The forearm joins our robot's elbow housing to its wrist. Lengths run forward from the housing's front face.

Rear: a 212 mm bore, 14 deep, with an O-ring in a groove 3.4 to 6 mm in, and twelve M10 threads on a 234 mm circle, six at the top 21° apart and six at the bottom 30° apart. A 95 × 26 mm bearing with a 0.3 mm shim sits in the forearm's rear end.

Front: the wrist reducer's flange lies at 718. It has a 182 mm pilot reaching 10 mm back and twelve M10 screws on a 201 mm circle. Its grease is held by a 60 × 80 × 8 lip seal, whose front face lies at 688. The gauge that sets the wrist's zero has a 6 mm pin, which enters the forearm at 702, level with the axis and on the left as seen from the elbow.

Drive shafts up to 64 mm across turn inside. Users screw valves to four M6 threads, 80 mm above the axis at 216 and 414, ±34 to the sides.

The load is 165 kg at 1,520 and a 60 kg wrist at about 1,000. The elbow carries every kilogram. Quantity: 1,000 a year.

Since the elbow carries the forearm's weight, it is cast in A356 aluminium, at well under half the density of iron. A wide tube gives stiffness for little metal: 138 mm outside and 118 inside along the middle.

The load and the wrist bend the rear end of that tube, 210 mm from the housing, with about 1,619 × 1.31 + 589 × 0.79 = 2.6 kN m. That makes 22 MPa, low enough for a casting that is loaded at every move.

At 1,000 a year a pattern and core pay back, and the core leaves the shafts at least 27 mm of room all round along the middle. Apart from the users' threads, only the ends are machined.

The rear flange is 32 mm thick and faced behind for screw heads and washers. Its spigot centres it in the housing. The front opens into a 220 mm collar with M10 threads 26 mm deep, because aluminium threads need the length. An inner wall there holds the lip seal, with a grease port above and below.

Two cross ribs rise to 80 mm for the users' threads.

The part in build123d (millimetres):

```python
"""Forearm. x runs forward along its axis from above the elbow's axis; the housing's front face, from which the brief measures, is at x = 250."""

import functools
import math
from collections import namedtuple
from build123d import *

FRONT = (1, 0, 0)
REAR = (-1, 0, 0)
FAR = (0, 1, 0)
UP = (0, 0, 1)
DOWN = (0, 0, -1)
CENTRE = [(0, 0)]
PITCH = {3: 0.5, 4: 0.7, 5: 0.8, 6: 1, 8: 1.25, 10: 1.5, 12: 1.75, 14: 2, 16: 2, 20: 2.5}
TAP_DRILL = {3: 2.5, 4: 3.3, 5: 4.2, 6: 5, 8: 6.8, 10: 8.5, 12: 10.2, 14: 12, 16: 14, 20: 17.5}
CLEARANCE = {3: 3.4, 4: 4.5, 5: 5.5, 6: 6.6, 8: 9, 10: 11, 12: 13.5, 14: 15.5, 20: 22}
Seat = namedtuple("Seat", "name plane steps at groove", defaults=(CENTRE, None))
Land = namedtuple("Land", "plane inside outside height broken", defaults=(5, (0, 360)))
Holes = namedtuple("Holes", "name plane at d depth thread thread_depth pitch reamed", defaults=(0, 0, 0, False))
Bearing = namedtuple("Bearing", "name bore outside width grams")
Reducer = namedtuple("Reducer", "name outside pilot carrier flange top gears case_m case_at carrier_m carrier_at recess bore crank sun ratio rated kg")


def face(origin, normal, spin=0):
    plane = Plane(origin, x_dir=FAR if normal[0] else FRONT, z_dir=normal)
    return Plane(plane.location * Rot(0, 0, spin))


def back(plane, at=0):
    """The face that looks the other way, so far along the normal."""
    return Plane(plane.offset(at).origin, x_dir=plane.x_dir, z_dir=-plane.z_dir)


def polar(radius, angle):
    return radius * math.cos(math.radians(angle)), radius * math.sin(math.radians(angle))


def ring(circle, count):
    return [polar(circle / 2, (k + 0.5) * 360 / count) for k in range(count)]


def groups(*rows):
    """Three groups of screws between a reducer's cranks; a row is (circle, count, degrees apart)."""
    return [polar(circle / 2, middle + (k - (count - 1) / 2) * step) for middle in (60, 180, 300) for circle, count, step in rows for k in range(count)]


def tapped(name, plane, at, thread, depth):
    return Holes(name, plane, at, TAP_DRILL[thread], depth + 2 * PITCH[thread], thread, depth, PITCH[thread])


def zero_hole(plane, d, depth):
    """An axis stands at its reference when a pin, or on the wrist a gauge with two pins, enters this hole in both its links."""
    return Holes("zeroing hole", plane, CENTRE, d, depth, reamed=True)


def grease_port(plane, at, depth):
    """M10x1 for a DIN 71412 nipple or a DIN 906 plug."""
    return Holes("grease port", plane, at, 9, depth, 10, 10, 1)


ELBOW_OFFSET = 250
STOCK, DRAFT, LEAD_IN = 3, 1.5, 0.5  # on cast faces that are machined; on cast walls; on every seat and shaft end
EDGE_BREAK = 0.5  # on the cut edges that a hand meets
PLAY, FIT = 0.04, 0.01  # off each spigot's diameter; a bearing is so much tight on its shaft, and slides in its housing by as much
WRIST_PIN = 6
ROLL_UNIT = Reducer("hollow cycloidal reducer 220", 220, 182, 160, (40, 62), 72, (76, 90), 10, ring(201, 12), 10, groups((138, 4, 22)), 100, 60, 56, 58, 41, 1100, 13)
ROLL_BEARING = Bearing("sealed double-row angular ball bearing 3012-2RS, 60 x 95 x 26", 60, 95, 26, 600)
ROLL_SEAL = (60, 80, 8)
SHIM = 0.3


def case_seat(unit, output, faced):
    return Seat("reducer seat", back(output, unit.flange[1]), [(faced, 0), (unit.pilot, unit.top - unit.flange[1] + 2)])


def housing(bearing):
    return bearing.outside + FIT


CASE_X = 250
CASE_D = 254
CASE_BORE = 212
FOREARM_FLANGE = 32
ROLL_X = 1030
FOREARM_SPIGOT = 9
ROLL_SEAL_X = 938
CASE_FACE = face((CASE_X, 0, ELBOW_OFFSET), FRONT)
FOREARM_SCREW_HOLES = tapped("forearm screws", CASE_FACE, [polar(117, middle + (k - 2.5) * step) for middle, step in ((90, 21), (270, 30)) for k in range(6)], 10, 21)  # clear of the hollows for gears at both sides of the elbow housing
FOREARM_BODY = [(40, 238), (CASE_D / 2, 238), (CASE_D / 2, CASE_X + FOREARM_FLANGE + 2), (78, CASE_X + FOREARM_FLANGE + 3.5, 18), (69, 460), (69, 700), (73, 884, 12), (94, 896, 6), (110, 924, 10), (110, 971),
                (88, 971), (87, 935, 3), (52, 935), (49, ROLL_SEAL_X + STOCK), (31, ROLL_SEAL_X + STOCK), (31, 923), (72, 923, 5), (61, 894), (59, 700), (59, 460), (63, 280, 8), (40, 280)]
FOREARM_RIBS, FOREARM_RIB = (466, 664), (96, 160, 18)  # for the user's valves and hoses
FOREARM_REAR, ROLL_OUT = face((CASE_X, 0, 0), REAR), face((ROLL_X, 0, 0), REAR)
ROLL_SEAT = case_seat(ROLL_UNIT, ROLL_OUT, 228)
FOREARM_SEATS = [
    Seat("rear spigot", FOREARM_REAR, [(CASE_D + 8, 0), (CASE_BORE - PLAY, -FOREARM_SPIGOT), (housing(ROLL_BEARING), ROLL_BEARING.width + SHIM), (86, 32)]),
    ROLL_SEAT,
    Seat("seal seat", face((ROLL_SEAL_X, 0, 0), FRONT), [(108, 0), ROLL_SEAL[1:], (66, 17)]),
]
FOREARM_LAND = Land(back(FOREARM_REAR, -FOREARM_FLANGE), 212, CASE_D)
ROLL_CASE_HOLES = tapped("roll case screws", ROLL_SEAT.plane, ROLL_UNIT.case_at, 10, 26)
ROLL_GREASE = [grease_port(face((947, 0, 116 * way[2]), way), CENTRE, 30) for way in (UP, DOWN)]
FOREARM_HOLES = [ROLL_CASE_HOLES, *ROLL_GREASE, Holes("screw holes", FOREARM_REAR, [(y, -z) for y, z in FOREARM_SCREW_HOLES.at], CLEARANCE[10], FOREARM_FLANGE + 2),
                 tapped("user threads", face((0, 0, FOREARM_RIB[1] / 2), UP), [(x, y) for x in FOREARM_RIBS for y in (-34, 34)], 6, 12), zero_hole(face((952, 110, 0), FAR), WRIST_PIN, 8)]


def outline(corners, plane=Plane.XY):
    """A polygon; a third number rounds that corner."""
    with BuildSketch() as sketch:
        add(Face(Wire.make_polygon([corner[:2] for corner in corners])))
        for x, y, radius in (corner for corner in corners if len(corner) == 3):
            fillet(sketch.vertices().sort_by_distance((x, y, 0))[0], radius)
    return plane * sketch.sketch.face()


def oblong(plane, width, height, radius, at=(0, 0)):
    return outline([(at[0] + a * width / 2, at[1] + b * height / 2, radius) for a, b in ((-1, -1), (1, -1), (1, 1), (-1, 1))], plane)


def spin(profile, plane=Plane.XY, mode=Mode.ADD):
    """Revolves (radius, height) corners about the plane's normal."""
    section = Plane(plane.origin, x_dir=plane.x_dir, z_dir=-plane.y_dir)
    revolve(outline(profile, section), Axis(plane.origin, plane.z_dir), mode=mode)


def wall(sketch, way, thick, edge=0, draft=0, mode=Mode.ADD):
    """Extrudes a cast wall, rib or boss; with draft only its far edge is rounded."""
    with BuildPart() as part:
        extrude(sketch if sketch.normal_at().dot(Vector(way)) > 0 else -sketch, amount=thick, taper=draft)
        if edge:
            ends = part.faces().sort_by(Axis((0, 0, 0), way))
            fillet(ends[-1].edges() if draft else ends[0].edges() + ends[-1].edges(), edge)
    add(part.part, mode=mode)


def has_lead_in(steps, k):
    """A step is chamfered where the face beside it is wide enough for the cutter."""
    return k > 0 and steps[k - 1][0] - steps[k][0] >= 18 or k == 1


def seat_profile(seat):
    """The section of what a seat takes away."""
    top = max(0, *(-depth for _, depth in seat.steps)) + STOCK + 1
    profile, level = [(0, top)], top
    for k, (d, depth) in enumerate(seat.steps):
        r, lead = d / 2, LEAD_IN * has_lead_in(seat.steps, k)
        if not lead:
            profile += [(r, level), (r, -depth)]
        elif -depth < level:
            profile += [(r + lead, level), (r, level - lead), (r, -depth)]
        else:
            profile += [(r, level), (r, -depth - lead), (r - lead, -depth)]
        level = -depth
    return [*profile, (0, level)]


def hole_profile(holes):
    r, point = holes.d / 2, 0 if holes.reamed else holes.d / 2 / math.tan(math.radians(59))
    mouth = [(holes.thread / 2, 1), (holes.thread / 2, -holes.thread_depth), (r, -holes.thread_depth)] if holes.thread else [(r, 1)]
    return [(0, 1), *mouth, (r, -holes.depth), (0, -holes.depth - point)]


def cut_pattern(profile, plane, at):
    cutter = Solid.revolve(outline(profile, Plane.XZ), 360, Axis.Z)
    with Locations([plane.location * Pos(*place) for place in at]):
        add(cutter, mode=Mode.SUBTRACT)


def mill(seats):
    for seat in seats:
        cut_pattern(seat_profile(seat), seat.plane, seat.at)
        if seat.groove:
            d, depth, width = seat.groove
            cut_pattern([(0, -depth), (d / 2, -depth), (d / 2, width - depth), (0, width - depth)], seat.plane, seat.at)


def back_face(land):
    inner, outer = land.inside / 2, land.outside / 2 + 1
    spin([(inner, 0), (outer, 0), (outer, land.height), (inner, land.height)], land.plane, Mode.SUBTRACT)
    rim, (start, end) = land.outside / 2, land.broken
    section = Plane(land.plane.location * Rot(0, 0, start) * Plane.XZ.location)
    corner = outline([(rim - EDGE_BREAK, 0), (rim + EDGE_BREAK, 0), (rim + EDGE_BREAK, -2 * EDGE_BREAK)], section)
    revolve(corner, Axis(land.plane.origin, land.plane.z_dir), end - start, mode=Mode.SUBTRACT)


def drill(patterns):
    for holes in patterns:
        cut_pattern(hole_profile(holes), holes.plane, holes.at)


def rims(part, plane):
    """The outline of the broadest face in the plane, and of each one like it."""
    faces = part.faces().filter_by(plane).filter_by(lambda each: plane.contains(each.center(), 0.001))
    return [each.outer_wire() for each in faces.group_by(SortBy.AREA, tol_digits=0)[-1]]


def break_rims(builder, planes):
    chamfer([edge for plane in planes for rim in rims(builder.part, plane) for edge in rim.edges()], EDGE_BREAK)


@functools.cache
def forearm_casting():
    width, height, thick = FOREARM_RIB
    with BuildPart() as forearm:
        for x in FOREARM_RIBS:
            for way in (UP, DOWN):
                wall(oblong(Plane.XY, thick, width, 6, (x, 0)), way, height / 2, 3, DRAFT)
        spin([(0, 0), (63, 0), (63, ROLL_X), (0, ROLL_X)], face((0, 0, 0), FRONT), Mode.SUBTRACT)
        spin(FOREARM_BODY, face((0, 0, 0), FRONT))
        for port in ROLL_GREASE:
            wall(oblong(port.plane.offset(-16), 44, 28, 10, (-8, 0)), port.plane.z_dir, 16, 2, 2 * DRAFT)
    return forearm.part


with BuildPart() as forearm:
    add(forearm_casting())
    mill(FOREARM_SEATS)
    back_face(FOREARM_LAND)
    break_rims(forearm, [FOREARM_REAR, ROLL_SEAT.plane])
    drill(FOREARM_HOLES)

result = forearm.part
```
